The first bone of a robot thumb turns on two 2 mm pins in a bracket 20 mm wide and straddles the actuator that bends it, which reaches up to 8.6 mm from the middle plane. Heights run from those pins. The actuator's eye, 2 mm thick and 2.2 mm in radius, joins at 44.5, 2.5 mm toward the grip side, and pulls with up to 273 N, mostly toward the base. The next segment, 15.8 mm between its walls, turns on a 2 mm pin at 56; a 2 mm thick link on the middle plane pivots at 56.4, 3.2 mm to the grip side. A second link, from 6.25 to 7.75 mm off the middle plane on one side, runs from the bracket behind the base pins, close past the back of the bone, to the next segment on the grip side of the pin at 56. Two springs of 0.45 mm wire hook on 2.9 mm behind the pin at 56 and 2.9 mm either side of the middle. A rubber sleeve grips the outside from 20.5 to 33.5. Yearly need: 2,000.

The actuator needs the middle, so the load goes round it in two arms that meet just above its eye. At the base they stand 20.4 mm apart, 0.2 mm off the bracket on each side. They taper to 21.8 mm overall, where the sleeve grips.

At height 30 each arm is only 1.55 mm thick and 3.8 mm deep. Both lie 3.6 mm to the grip side of the line between the base pins and the upper pin, so the load along the bone bends them, and I use 42CrMo4, tempered to 30 HRC.

At the eye, the neck is 9.5 mm wide and has a 2.3 mm slot. The hub for the next segment is 14.8 mm over slim end bosses, slotted in the middle for the link, with two pierced lugs for the springs. Pins are pressed in at the eye and the link, and run free at base and hub.

Investment casting gives arms, slots and lugs in one piece; a jig reams the holes, and nickel protects the steel.

The model, in CadQuery:

```python
"""Thumb fork."""

import math
import cadquery as cq

TIGHT, FREE = 1.98, 2.03  # reamed holes that hold a pin, or turn on it
SLOT = 2.3
HUB_R = 2.3
PLAY = 0.1  # beside a moving face
DRIVE_HALF = 3.2
HOOK_HOLE, HOOK_LUG_R, HOOK_LUG_T = 1, 1.2, 1.3
FORK_HOOK = 2.9
THUMB_SPRINGS_X = (-2.9, 2.9)
CHEEK = (7.9, 10)
THUMB_FIRST, THUMB_EYE, THUMB_FIN = (0, 56), (-2.5, 44.5), (-3.2, 56.4)
THUMB_HUB = 7.4
FORK_ARM = (CHEEK[1] + 2 * PLAY, 11.9)


def outline(workplane, corners):
    """A wire drawn anticlockwise round corners (u, v, 0) and circles (u, v, r)."""
    normals = []
    for (u, v, r), (p, q, s) in zip(corners, corners[1:] + corners[:1]):
        normals.append(math.atan2(q - v, p - u) - math.acos((r - s) / math.hypot(p - u, q - v)))

    def on(corner, angle):
        u, v, r = corner
        return (u + r * math.cos(angle), v + r * math.sin(angle))

    wire = workplane.moveTo(*on(corners[0], normals[0]))
    for k in range(1, len(corners) + 1):
        corner = corners[k % len(corners)]
        before, after = normals[k - 1], normals[k % len(corners)]
        wire = wire.lineTo(*on(corner, before))
        if corner[2]:
            sweep = (after - before) % (2 * math.pi)
            wire = wire.threePointArc(on(corner, before + sweep / 2), on(corner, after))
    return wire.close()


def drilled(x, point, d, depth, side=1):
    """What a drill or reamer takes away, going in at x from the given side."""
    along = cq.Vector(-side, 0, 0)
    start = cq.Vector(x, *point)
    barrel = cq.Solid.makeCylinder(d / 2, depth, start, along)
    tip = cq.Solid.makeCone(d / 2, 0, 0.3 * d, start + along * depth, along)
    return cq.Workplane(obj=barrel.fuse(tip))


def reamed(half, point, d):
    """A pin hole right across a link."""
    return drilled(half, point, d, 2 * half + 1)


FORK_PAD, FORK_NECK = 10.9, 5.2  # half widths where the sleeve grips and just below the rod's eye
FORK_SIDE = [
    (0, 0, 3), (-1.7, 30, 0), (-1.7, 41.3, 0), (0.6, 44.5, 0), (*THUMB_FIRST, HUB_R - 0.1),
    (*THUMB_FIN, 2.1), (-4.7, 47, 0), (-5.4, 44, 0), (-6, 36, 0),
]
FORK_BORES = [
    reamed(FORK_ARM[1], (0, 0), FREE),
    reamed(FORK_NECK, THUMB_EYE, TIGHT),
    reamed(FORK_NECK, THUMB_FIN, TIGHT),
    reamed(THUMB_HUB, THUMB_FIRST, FREE),
    *(
        drilled(x + side * HOOK_LUG_T / 2, (FORK_HOOK, THUMB_FIRST[1]), HOOK_HOLE, HOOK_LUG_T + 0.2, side)
        for side, x in zip((-1, 1), THUMB_SPRINGS_X)
    ),
]


def thumb_fork_casting():
    inner = [
        (SLOT / 2, 47.3), (SLOT / 2, 41.8), (3.3, 39.2), (7.6, 36.9), (9, 35.2), (9.35, 31), (9.35, 20),
        (FORK_ARM[0], 6), (FORK_ARM[0], -4),
    ]
    half = [
        *inner, (FORK_ARM[1], -4), (FORK_ARM[1], 6), (FORK_PAD, 20), (FORK_PAD, 33.6), (10.5, 36.2),
        (8.3, 39.8), (FORK_NECK, 42.4), (4.4, 46), (DRIVE_HALF, 49.5), (DRIVE_HALF, 60),
    ]
    front = half + [(-x, z) for x, z in half[::-1]]
    fork = cq.Workplane("XZ").polyline(front).close().extrude(8, both=True)
    fork = fork.intersect(outline(cq.Workplane("YZ"), FORK_SIDE).extrude(13, both=True))

    hub = cq.Workplane("YZ", origin=(0, *THUMB_FIRST))
    fork = (
        fork.union(hub.circle(HUB_R).extrude(THUMB_HUB - 1.1, both=True))
        .union(hub.circle(1.6).extrude(THUMB_HUB, both=True))
        .cut(cq.Workplane("XY", origin=(0, *THUMB_FIRST)).box(SLOT, 14, 5.4))
    )

    for x in THUMB_SPRINGS_X:
        lug = outline(
            cq.Workplane("YZ", origin=(x, 0, 0)),
            [(*THUMB_FIRST, HOOK_LUG_R + 0.3), (FORK_HOOK, THUMB_FIRST[1], HOOK_LUG_R)],
        )
        fork = fork.union(lug.extrude(HOOK_LUG_T / 2, both=True))
    return fork


fork = thumb_fork_casting()
for bore in FORK_BORES:
    fork = fork.cut(bore)

result = fork
```
